Please design the thumb's half of a toy robot's hand. It closes the palm and completes the round spigot on which the hand turns in the forearm.

Take the wrist's axis as z, up into the forearm, and the joint face with the other half as x = 0; this half lies at negative x. The other half has:

- a palm of radius 6.2 from z = −6.3 to −0.2;
- a spigot with a 5.4 neck up to z = 1.4, a 7.4 flange up to z = 2.7 and a 3.8 stub up to z = 3.5;
- a peg, 1.2 across and 1.2 long, at z = 1.2;
- a hole 4.4 deep for a 1.7 mm tapping screw at z = −3.3. The screw is 8 long, the last 1.4 of it a point, with a head 3.2 across and 1.41 high.

Its fingers are 2.7 thick and end 17 below the wrist; the thumb should match. The hand is turned by its fingers and gets dropped. 400,000 a year.

The thumb is as thin as the fingers and falls with them, so the cover is moulded in a tough plastic, black nylon PA6. Thumb and half palm are one piece.

Its half of the spigot repeats the neck, flange and stub given, so the two form one round bearing. A 1.35 mm hole takes the peg with 0.15 mm of play and keeps the flange halves level.

The screw enters from this side through a 1.9 mm clearance hole. Its head seats 4.5 mm from the joint face. That sinks the 1.41 mm head just below the palm's surface and leaves 3.5 mm of the screw in the other half. The last 1.4 mm is its point, so 2.1 mm of full thread holds, about 1.25 times the screw's diameter. At 25 N/mm² of shear in moist nylon, π × 1.7 × 2.1 mm² strips at roughly 280 N, which is ample for a hand turned by its fingers.

Two pockets, 3 mm deep, beside the screw keep the palm from sinking. Two small coned studs flank the screw on the outside as decoration.

The part in build123d (millimetres):

```python
"""Palm cover. The inside of the hand with the thumb."""

import math
from functools import cache
from build123d import *

DRAFT = 1  # degrees, plastics
SCREWS = {2: (3.8, 1.66, 1.6, 2.3, 4.2, 4.2), 1.7: (3.2, 1.41, 1.35, 1.9, 3.5, 3.8)}
CUFF_FLOOR, WRIST_NECK_D, WRIST_FLANGE = 1.4, 5.4, (7.4, 1.3)
WRIST_STUB = (3.8, 0.8)
DOWEL_HOLE = 1.35
DOWEL_LENGTH = 1.4
PALM_R, PALM_TOP, PALM_BOTTOM = 6.2, -0.2, -6.3
FINGER = [(4.6, -6.9), (5.1, -11.6), (4.3, -15.6)]  # radius and z of root, knuckle and tip
FINGER_WIDTH, FINGER_CORE = 2.7, 2.4
KNUCKLE = (3, 1.4, 2.2, 0.55)  # length, width, height, offset
PALM_SCREW_Z, PALM_SCREW_SEAT = -3.3, 4.5
PALM_STUDS, PALM_STUD_D = 48, 1.6  # degrees beside the screw
PALM_POCKET = (3.7, 2, 3.5, 3)  # y, width, height, depth


def pin(start, way, d, length, draft=0.0):
    """A round pin or hole from start along way, which narrows by the draft."""
    plane, tip = Plane(start, z_dir=way), d / 2 - length * math.tan(math.radians(draft))
    return Solid.make_cone(d / 2, tip, length, plane) if draft else Solid.make_cylinder(d / 2, length, plane)


def outline(corners, radius=0.0):
    """A polygon with rounded corners."""
    with BuildSketch() as figure:
        with BuildLine():
            Polyline(*corners, close=True)
        make_face()
        if radius:
            fillet(figure.vertices(), radius)
    return figure.sketch


@cache
def finger():
    """A finger on the +x side of the palm: ball root, two phalanges, knuckle and tip, all moulded with the palm."""
    root, knuckle, tip = (Vector(r, 0, z) for r, z in FINGER)
    with BuildPart() as part:
        for end, gap in ((root, 1), (tip, 0.6)):
            way = (knuckle - end) / abs(knuckle.Z - end.Z)  # a step of 1 in height
            with BuildSketch(Plane(end)):
                Circle(FINGER_CORE / 2 - 0.15)
            extrude(amount=(knuckle - end).length, dir=way)
            with BuildSketch(Plane(end + way * gap)):
                RectangleRounded(FINGER_WIDTH, FINGER_WIDTH, 0.7)
            extrude(amount=(knuckle - end).length - way.length * (gap + 0.3), dir=way)
        with Locations(root, tip):
            Sphere(FINGER_CORE / 2 + 0.1)
        with BuildSketch(Plane.XY.offset(knuckle.Z)):
            with Locations((knuckle.X + KNUCKLE[3], 0)):
                SlotOverall(*KNUCKLE[:2])
        extrude(amount=KNUCKLE[2] / 2, both=True)
    return part.part


def tapered(sketch, plane, length, draft):
    """A drafted extrusion along the plane's normal, backward for a negative length; a positive draft narrows it."""
    with BuildPart() as part:
        extrude(plane * sketch, abs(length), dir=plane.z_dir * math.copysign(1, length), taper=draft)
    return part.part


def oblong(x, z, radius=0.0):
    """A rectangle between the pairs of coordinates."""
    return outline([(x[0], z[0]), (x[1], z[0]), (x[1], z[1]), (x[0], z[1])], radius)


FLANGE_TOP = CUFF_FLOOR + WRIST_FLANGE[1]  # z of the flange's upper face; in the forearm a rubber ring round the stub presses on it
WRIST_DOWEL_Z = CUFF_FLOOR - 0.2


def palm_half(side):
    """The back (1) or the thumb's side (-1) of the palm, with half of the wrist spigot."""
    y, width, height, depth = PALM_POCKET
    flange, neck, stub, top = WRIST_FLANGE[0] / 2, WRIST_NECK_D / 2, WRIST_STUB[0] / 2, FLANGE_TOP + WRIST_STUB[1]
    with BuildPart() as half:
        with BuildSketch(Plane.YZ) as section:
            Polygon((0, PALM_BOTTOM), (PALM_R, PALM_BOTTOM), (PALM_R, PALM_TOP - 0.1), (neck, PALM_TOP), (neck, CUFF_FLOOR), (flange, CUFF_FLOOR + 0.03),
                    (flange, FLANGE_TOP - 0.06), (stub, FLANGE_TOP), (stub - 0.15, top - 0.06), (0, top), align=None)
            fillet(section.vertices().group_by(Axis.X)[-1].sort_by(Axis.Y)[0], 0.6)
        revolve(axis=Axis.Z)
        split(bisect_by=Plane((0, 0, 0), z_dir=(side, 0, 0)))
        for s in (1, -1):
            add(tapered(oblong((s * y - width / 2, s * y + width / 2), (PALM_SCREW_Z - height / 2, PALM_SCREW_Z + height / 2), 0.7), Plane.YZ, side * depth, DRAFT), mode=Mode.SUBTRACT)
    return half.part


_, _, _, clear, counterbore, _ = SCREWS[1.7]
inward = Vector(-1, 0, 0)
with BuildPart() as cover:
    add(palm_half(-1))
    add(finger().rotate(Axis.Z, 180))
    for s in (1, -1):
        way = inward.rotate(Axis.Z, s * PALM_STUDS)
        add(pin(way * (PALM_R - 0.3) + Vector(0, 0, PALM_SCREW_Z), way, PALM_STUD_D + 0.7, 0.7, 45))
    add([pin((0, 0, PALM_SCREW_Z), inward, clear, PALM_R, -0.5), pin((-PALM_SCREW_SEAT, 0, PALM_SCREW_Z), inward, counterbore, 3, -DRAFT),
         pin((0, 0, WRIST_DOWEL_Z), inward, DOWEL_HOLE, DOWEL_LENGTH)], mode=Mode.SUBTRACT)

result = cover.part
```
